Both halves of a coolant coupling end in the same screwed connector, so 40,000 are needed a year. Distances are from the face on which the coupling body seats.

- Body side: a shoulder up to 22.7 mm across, then a tail 5.6 long. The tail has a 20.3 mm land, an O-ring 18.5 × 1 on an 18.8 mm root from 0.7 to 2.2, then M20 × 0.75.
- One half's valve, a 10 mm tube, must stop on a flat floor at 6.5. A 12.5 mm spring stands there too.
- Port side: female G 3/8, flat-faced to ISO 1179-1, at least 12 mm of thread, sealed by an O-ring 18 × 1.5.
- Turned by a 24 mm open spanner, to 15 N m.
- At most 30 mm across; port face at most 11 behind the datum.
- At least 55 mm² open; 10.3 bar, 25% glycol, 0 to 70 °C.

Threads that are tightened by spanner and sit in coolant are safer without a coating to wear, so this is stainless 304, turned, milled and passivated.

The collar is 26 mm across and 9 mm long, with two flats at 24 mm. The floor at 6.5 leaves 2.5 mm to carry the stud's pull, or 1.35 mm above the port seal's groove. That groove is 18.4 mm inside and 1.15 mm deep: the O-ring is stretched slightly so that it stays in, and squeezed by 23%.

On the body side a smooth 20.4 mm mouth squeezes the tail's seal by 20%. It opens at 20° to 21 mm, so the ring enters unhurt. A relief ends the inner thread.

The G 3/8 A stud is 8.5 mm long with a 9 mm bore, 64 mm². At 15 N m it pulls with about 15 / (0.2 × 0.0167) = 4500 N. Over the 106 mm² at its 14.7 mm relief that is 42 MPa.

The part in CadQuery (millimetres):

```python
"""Adapter."""

import cadquery as cq
from math import radians, tan

EDGE = 0.3  # chamfer that a hand meets
BREAK = 0.15  # chamfer on an edge that stays crisp
GLAND_W = 2
LEAD_ANGLE = 20  # of each lead-in for an O-ring
COLLAR_D, COLLAR_L, FLATS = 26, 9, 24
PORT_D = 16.66
PORT_L = 8.5
PORT_NECK_D, PORT_NECK_L = 14.7, 2  # thread relief
PORT_GLAND_D, PORT_GLAND_H = 18.4, 1.15  # inside diameter and depth; the land within it bears the stud's pull
PORT_BORE, PORT_CHAMFER = 9, 0.9
MOUTH_D, MOUTH_L, MOUTH_LEAD_D = 20.4, 2, 21  # the adapter seal bears here; the lead-in opens wider than the seal
RELIEF_D, RELIEF_W = 20.3, 1.1
FLOOR_AT = 6.5  # leaves the wall that bears the stud's pull
TAIL_D = 20
TAIL_GLAND_AT = 0.7
TAIL_GLAND_W = 1.5
THREAD_AT = TAIL_GLAND_AT + TAIL_GLAND_W


def rise(d1, d2, angle):
    """Length of a cone between two diameters, at an angle to the axis."""
    return abs(d2 - d1) / 2 / tan(radians(angle))


ADAPTER_L = COLLAR_L + PORT_L
ADAPTER_OUTSIDE = [
    (COLLAR_D - 2 * BREAK, 0), (COLLAR_D, BREAK), (COLLAR_D, COLLAR_L - BREAK), (COLLAR_D - 2 * BREAK, COLLAR_L),
    (PORT_D, COLLAR_L), (PORT_D, ADAPTER_L - PORT_CHAMFER), (PORT_D - 2 * PORT_CHAMFER, ADAPTER_L)]
ADAPTER_BORE = [
    (MOUTH_LEAD_D, 0), (MOUTH_D, rise(MOUTH_D, MOUTH_LEAD_D, LEAD_ANGLE)), (MOUTH_D, MOUTH_L), (TAIL_D, THREAD_AT),
    (TAIL_D, FLOOR_AT), (PORT_BORE, FLOOR_AT), (PORT_BORE, ADAPTER_L - EDGE), (PORT_BORE + 2 * EDGE, ADAPTER_L)]


def section(contour):
    """The half section between a contour and the axis."""
    corners = [(0, contour[0][1]), *contour, (0, contour[-1][1])]
    return cq.Workplane("XZ").polyline([(d / 2, -depth) for d, depth in corners]).close()


def groove(root_d, open_d, at, width):
    """The section of a square groove."""
    return (
        cq.Workplane("XZ")
        .moveTo((root_d + open_d) / 4, -at - width / 2)
        .rect(abs(open_d - root_d) / 2, width)
    )


# spanner flats
flats = (
    cq.Workplane("XY")
    .rarray(COLLAR_D, 1, 2, 1)
    .rect(COLLAR_D - FLATS, COLLAR_D)
    .extrude(-COLLAR_L)
)

result = (
    section(ADAPTER_OUTSIDE).revolve(360, (0, 0, 0), (0, 1, 0))
    .cut(section(ADAPTER_BORE).revolve(360, (0, 0, 0), (0, 1, 0)))
    .cut(groove(PORT_NECK_D, PORT_D, COLLAR_L, PORT_NECK_L).revolve(360, (0, 0, 0), (0, 1, 0)))
    .cut(groove(RELIEF_D, TAIL_D, FLOOR_AT - RELIEF_W, RELIEF_W).revolve(360, (0, 0, 0), (0, 1, 0)))
    .cut(
        groove(PORT_GLAND_D, PORT_GLAND_D + 2 * GLAND_W, COLLAR_L - PORT_GLAND_H, PORT_GLAND_H)
        .revolve(360, (0, 0, 0), (0, 1, 0))
    )
    .cut(flats)
)
```
